What makes this toy dance is an off-centre weight that spins at about 1,350 rpm on an upright shaft. The shaft runs in a 2.1 mm hole in a fixed plate and in a 1.3 mm hole in a tab below, both 0.6 mm thick; the tab's top face is 4.4 mm under the plate's top face. A pinion 3.5 mm long with a 1.55 mm bore waits between them, and the shaft can only be pressed into it from above. The weight is three steel plates, each 1.5 mm thick with a 2.56 mm bore, and starts 6.5 mm above the plate. It pulls sideways with 0.4 N, and friction here slows the weight and weakens the dance. Make 50,000 a year.

The shaft enters from above, so its diameters must fall on the way down: 2.6 mm for the weight, 2.0 mm for the upper journal, 1.6 mm for the pinion and 1.2 mm for the lower pivot. Such a row of steps suits heading from 2.6 mm wire, in 23MnB4, with hardly any waste. It is nickel plated.

The journals are small because friction torque grows with their radius. They are strong enough: at the plate, 0.4 × 8.75/(π × 2³/32) = 4.5 MPa. Both have 0.1 mm of play.

The two seats are knurled, so that neither the pinion nor the weight can slip. A shoulder over the pinion's seat stops the pressing at the right depth, and the pinion then keeps the shaft from lifting out. The weight's plates go on from below, against a head of 4.0 mm. The head has a shallow dimple on top. The whole shaft is 17.25 mm long.

The part in CadQuery (millimetres):

```python
"""Weight shaft, upright, with z = 0 at its lower end, 5.15 mm under the plate's top face.

The heights among the constants count from the toy's winding axis, 26 mm under that face:
FRAME_TOP is the plate's top face, STEP_TOP the tab's.
"""

import cadquery as cq

PLAY = 0.1  # running fits, on the diameter
FLOAT = 0.1
LEAD = 0.2  # chamfers on turned ends
FRAME_T = 0.6
FRAME_TOP = 26.0
STEP_TOP = 21.6
SHAFT_HOLE = 2.1
STEP_HOLE = 1.3
SHAFT_D, SHAFT_PIVOT_D, SHAFT_BOTTOM = SHAFT_HOLE - PLAY, STEP_HOLE - PLAY, 20.85
OUTPUT_SEAT_D = 1.6
OUTPUT_FLOAT = 0.3
OUTPUT_L, OUTPUT_Z = FRAME_TOP - FRAME_T - STEP_TOP - OUTPUT_FLOAT, STEP_TOP + FLOAT / 2
WEIGHT_Z = 32.5
WEIGHT_T = 1.5
WEIGHT_PLATES = 3
SEAT_D, SEAT_OUT, HEAD_D, HEAD_L, DIMPLE_D, DIMPLE_L = 2.6, 0.4, 4.0, 1.1, 1.9, 0.3


def turned(points):
    """A turned piece about the z axis, from (diameter, z) points."""
    half_section = cq.Workplane("XZ").polyline([(d / 2, z) for d, z in points]).close()
    return half_section.revolve(360, (0, 0), (0, 1))


def shaft_profile():
    """Lower pivot, the pinion's seat and its shoulder, top journal, the weight's seat, head."""
    pinion, seat = OUTPUT_Z - SHAFT_BOTTOM, WEIGHT_Z - SEAT_OUT - SHAFT_BOTTOM
    head = WEIGHT_Z + WEIGHT_PLATES * WEIGHT_T - SHAFT_BOTTOM
    top = head + HEAD_L
    return [(0, 0), (SHAFT_PIVOT_D - 1.5 * LEAD, 0), (SHAFT_PIVOT_D, 0.75 * LEAD), (SHAFT_PIVOT_D, pinion + LEAD), (OUTPUT_SEAT_D, pinion + 3 * LEAD),
            (OUTPUT_SEAT_D, pinion + OUTPUT_L), (SHAFT_D, pinion + OUTPUT_L), (SHAFT_D, seat - LEAD), (SEAT_D, seat + LEAD / 2), (SEAT_D, head), (HEAD_D, head),
            (HEAD_D, top - LEAD), (HEAD_D - 2 * LEAD, top), (DIMPLE_D, top), (DIMPLE_D - 2 * DIMPLE_L, top - DIMPLE_L), (0, top - DIMPLE_L)]


result = turned(shaft_profile())
```
